Design the fixed rail of a miniature linear guide: 9 mm wide, 6.5 mm high, 300 mm long. Heights are from its foot, widths from its mid-plane.

- Bed: 15 M3 socket screws on the centre line, pitch 20, first 10 from the end; heads 5.5 x 3, below the top.
- Carriage: a row of 1.588 mm hardened balls runs along each side, centres at 4.75 across and 4.2 up, touching the rail at 45 degrees above and below centre.
- A 0.4 mm wire runs beside each row, centre at 3.65 across and 4.2 up, and must not touch.
- Rubber lips wipe top and sides with 0.05 mm overlap, cross the screw recesses, and are pushed on over the ends.

The carriage brings 4.02 kN down, up or sideways, or 15 N m; the worst ball presses with 173 N. Rooms may be humid. We need 50,000 a year.

Balls pressing with 173 N on tiny contacts need a very hard surface, and humid rooms rule out plain bearing steel. I use stainless 440C at 58 HRC. One section runs the whole length, so a drawn profile is sawn, drilled while soft, hardened and then ground.

Each raceway is two arcs of 0.84 mm radius, slightly more than the ball's, with centres offset so that it touches at 45 degrees. A slot in its root, 0.6 mm high with its floor 3.35 mm from the middle, clears the wire by 0.1 mm above, below and behind.

Counterbores of 6 x 3.5 mm sink the screw heads by 0.5 mm and leave a 3 mm seat. They come within 0.35 mm of the slots, the thinnest place, so I would not make them wider.

The counterbores have 0.1 mm chamfers and the rail's ends 0.2 mm. Both exceed the lips' 0.05 mm overlap, so no sharp edge catches the rubber.

The model, in FreeCAD:

```python
"""Rail."""

import math

import FreeCAD as App
import Part
from FreeCAD import Vector

RAIL_L, RAIL_W, RAIL_H, RAIL_EDGE, RAIL_LEAD = 300, 9, 6.5, 0.3, 0.2
PITCH, HOLES, HOLE_D, SINK_D = 20, 15, 3.5, 6
SINK_H = 3.5
MOUTH = 0.1  # chamfer at the mouths of holes
SLOT_X, SLOT_W, SLOT_R = 3.35, 0.6, 0.1  # floor, width and corners of the wire's slot
BALL_D, BALL_X, BALL_Y = 1.588, 4.75, 4.2  # the loaded row
RACE_R, CONTACT = 0.84, 45  # gothic arch of 0.53 ball diameters
ARCH = (RACE_R - BALL_D / 2) * math.sin(math.radians(CONTACT))  # each arc's centre, off the ball's


def pair(shape):
    return [shape, shape.mirror(Vector(0, 0, 0), Vector(1, 0, 0))]


def raceways():
    """Both gothic arches of rail and carriage: what four arcs round each loaded ball have in common."""
    tip = math.sqrt(RACE_R**2 - ARCH**2) - ARCH  # where two arcs meet
    mid = RACE_R * math.sin(math.radians(45)) - ARCH  # halfway along an arc
    centre = Vector(BALL_X, BALL_Y, -RAIL_L / 2)
    right, top = Vector(1, 0, 0), Vector(0, 1, 0)
    arcs = []
    for a, b in ((right, top), (top, -right), (-right, -top), (-top, right)):
        arc = Part.Arc(centre + a * tip, centre + (a + b) * mid, centre + b * tip)
        arcs.append(arc.toShape())
    arch = Part.Face(Part.Wire(arcs))
    return pair(arch.extrude(Vector(0, 0, RAIL_L)))


def wire_slots():
    corner = Vector(SLOT_X, BALL_Y - SLOT_W / 2, -RAIL_L / 2)
    slot = Part.makeBox(2 * (BALL_X - SLOT_X), SLOT_W, RAIL_L, corner)
    long_edges = [e for e in slot.Edges if abs(e.CenterOfMass.z) < 1e-6]
    return pair(slot.makeFillet(SLOT_R, long_edges))


def rail_outline():
    x, y, c = RAIL_W / 2, RAIL_H, RAIL_EDGE
    points = [
        (-x + c, 0), (x - c, 0), (x, c), (x, y - c),
        (x - c, y), (-x + c, y), (-x, y - c), (-x, c),
    ]
    points.append(points[0])
    return Part.Face(Part.makePolygon([Vector(px, py, -RAIL_L / 2) for px, py in points]))


rail = rail_outline().extrude(Vector(0, 0, RAIL_L))
end_edges = [e for e in rail.Edges if abs(abs(e.CenterOfMass.z) - RAIL_L / 2) < 1e-6]
rail = rail.makeChamfer(RAIL_LEAD, end_edges)  # lead-in for the seals

for groove in raceways() + wire_slots():
    rail = rail.cut(groove)

lead_r = BALL_D / 2 + RAIL_LEAD
for end in (1, -1):  # lead-in for the balls
    for x in (BALL_X, -BALL_X):
        mouth = Vector(x, BALL_Y, end * RAIL_L / 2)
        rail = rail.cut(Part.makeCone(lead_r, 0, lead_r, mouth, Vector(0, 0, -end)))

down = Vector(0, -1, 0)
sink_r = SINK_D / 2 + MOUTH
for i in range(HOLES):
    top = Vector(0, RAIL_H, (i - (HOLES - 1) / 2) * PITCH)
    rail = rail.cut(Part.makeCylinder(HOLE_D / 2, RAIL_H, top, down))
    rail = rail.cut(Part.makeCylinder(SINK_D / 2, SINK_H, top, down))
    rail = rail.cut(Part.makeCone(sink_r, 0, sink_r, top, down))

result = rail.removeSplitter()
Part.show(result)
```
